- Sides and top of a robot arm's pedestal; two end walls close it. The rear wall carries panels 200 mm wide and 126 mm high.
- Datum: the turning axis and the base plate's top, z = 0, y to the rear.
- M4 screws come up through the base plate at (±101, -30) and (±101, 161).
- Inside stands a deck, x = ±80, y = -46 to 166, z = 182 to 192. A 70 mm flange above it, at z = 235 to 249, is already fitted when the pedestal is lowered on.
- The turret's lower edges sweep at z = 232.
- The lowered arm's underside is at z = 228 at 193 mm from the axis and z = 217 at 214 mm, at any heading but straight back.
- A switch stands on M2 pillars at (35.2, -35.0) and (39.9, -26.8), with 3 mm of adjustment along 150° from x. Its 2 mm lead passes near (50, -43).
- 100 a year, indoors.

One strip of 1.5 mm steel, laser cut and folded six times, makes both sides, the top and two inward feet. At 100 a year that avoids a press tool. The end walls are welded in, and the whole is painted.

It is 222 mm wide, 235 long and 221 high, which clears the deck and leaves 11 mm under the turret. The 45° shoulders are there for the arm. A square rear corner would lie √(111² + 183²) = 214 mm from the axis at z = 221, and the arm comes down to 217 there. Cut back to a top 120 mm wide, the corner lies at 193 mm, where the arm stays at 228.

The 72 mm hole in the top passes over the 70 mm flange. The feet are 20 mm wide and take clinch nuts for the M4 screws, so nothing has to be held inside. Two slots give the switch its 3 mm, and a 7 mm hole takes a grommet for the lead.

CAD program (build123d, mm):

```python
"""Pedestal wrap."""

import math
from build123d import *

CLEAR = {2: 2.4, 2.5: 2.9, 3: 3.4, 4: 4.5, 5: 5.5, 6: 6.6}
CLINCH_HOLE = {4: 5.4, 5: 6.4}
GROMMET_HOLE = 7
SWITCH_SLIDE = 2
SWITCH_HOLES = 9.5
ROLLER_AT = (8, 10.5)
ROLLER_R = 2.4
PLATE_Z = 4
PLATE_T = 4
PLATE_TOP = PLATE_Z + PLATE_T
PED_X, PED_FRONT, PED_BACK, PED_EAVES, PED_TOP, PED_T, PED_FOOT = 111, -52, 183, 178, 229, 1.5, 20
PED_TOP_X = PED_X - (PED_TOP - PED_EAVES)
PED_SCREWS = [(x, y) for x in (10 - PED_X, PED_X - 10) for y in (PED_FRONT + 22, PED_BACK - 22)]
PED_GROMMET = (50, -43)
SPINDLE_FLANGE = 70
BASE_SWITCH_AIM = 150


def polar(radius, angle, centre=(0, 0)):
    return (centre[0] + radius * math.cos(math.radians(angle)), centre[1] + radius * math.sin(math.radians(angle)))


def between(a, b, run, left=0):
    """The point `run` along the line from a to b, and `left` to the left of it."""
    ux, uy = ((q - p) / math.dist(a, b) for p, q in zip(a, b))
    return (a[0] + ux * run - uy * left, a[1] + uy * run + ux * left)


def bearing(a, b):
    return math.degrees(math.atan2(b[1] - a[1], b[0] - a[0]))


def turn_at(a, b, c):
    return (bearing(b, c) - bearing(a, b) + 180) % 360 - 180


def shifted(points, by):
    """An open polyline moved to its left."""
    inner = [between(b, c, by * math.tan(math.radians(turn_at(a, b, c) / 2)), by) for a, b, c in zip(points, points[1:], points[2:])]
    return [between(*points[:2], 0, by), *inner, between(points[-1], points[-2], 0, -by)]


def bent(points, t):
    """Section of a strip that lies left of the polyline, bent at one thickness' radius."""
    turns = [0, *(turn_at(*three) for three in zip(points, points[1:], points[2:])), 0]
    outer = [(*p, t * (2 if a > 0 else 1 if a else 0)) for p, a in zip(points, turns)]
    inner = [(*p, t * (1 if a > 0 else 2 if a else 0)) for p, a in zip(shifted(points, t), turns)]
    return outer + inner[::-1]


def figure(plane, corners):
    """A sketch through corners (x, y) or (x, y, radius)."""
    with BuildSketch(plane) as sketch:
        Polygon(*[c[:2] for c in corners], align=None)
        for x, y, radius in (c for c in corners if len(c) > 2 and c[2]):
            fillet(sketch.vertices().sort_by_distance((x, y, 0))[0], radius)
    return sketch.sketch


def slab(plane, corners, height, mode=Mode.ADD):
    extrude(figure(plane, corners), abs(height), dir=plane.z_dir * math.copysign(1, height), mode=mode)


def rounds(plane, points, d, height, mode=Mode.ADD):
    with BuildSketch(plane) as sketch:
        with Locations(*points):
            Circle(d / 2)
    extrude(sketch.sketch, abs(height), dir=plane.z_dir * math.copysign(1, height), mode=mode)


def holes(plane, points, d, depth):
    """Holes along the plane's normal; a negative depth goes against it."""
    rounds(plane, points, d, depth, Mode.SUBTRACT)


def slots(plane, points, d, travel, angle, depth):
    with BuildSketch(plane) as sketch:
        with Locations(*points):
            SlotCenterToCenter(travel, d, rotation=angle)
    extrude(sketch.sketch, depth, dir=plane.z_dir, mode=Mode.SUBTRACT)


def switch_spot(centre, cam_r, aim, offset=ROLLER_AT[0], hand=1):
    """Middle of a switch that points along `aim` with its roller on the cam, and its two holes."""
    reach = ROLLER_AT[1] + math.sqrt((cam_r + ROLLER_R + 0.05) ** 2 - (offset - ROLLER_AT[0]) ** 2)
    middle = polar(-offset * hand, aim + 90, polar(-reach, aim, centre))
    return middle, [polar(s * SWITCH_HOLES / 2, aim + 90, middle) for s in (-1, 1)]


BASE_SWITCH = switch_spot((0, 0), SPINDLE_FLANGE / 2, BASE_SWITCH_AIM, hand=-1)
PED_OUTLINE = [(PED_X, 0), (PED_X, PED_EAVES - PLATE_TOP), (PED_TOP_X, PED_TOP - PLATE_TOP), (-PED_TOP_X, PED_TOP - PLATE_TOP), (-PED_X, PED_EAVES - PLATE_TOP), (-PED_X, 0)]
PED_STRIP = [(PED_X - PED_FOOT, 0), *PED_OUTLINE, (PED_FOOT - PED_X, 0)]

top = Plane.XY.offset(PED_TOP - PLATE_TOP)
with BuildPart() as wrap:
    slab(Plane.XZ.offset(-PED_BACK), bent(PED_STRIP, PED_T), PED_BACK - PED_FRONT)
    holes(top, [(0, 0)], SPINDLE_FLANGE + 2, -PED_T)
    slots(top, BASE_SWITCH[1], CLEAR[2], 1.5 * SWITCH_SLIDE, BASE_SWITCH_AIM, -PED_T)
    holes(top, [PED_GROMMET], GROMMET_HOLE, -PED_T)
    holes(Plane.XY, PED_SCREWS, CLINCH_HOLE[4], PED_T)

result = wrap.part
```
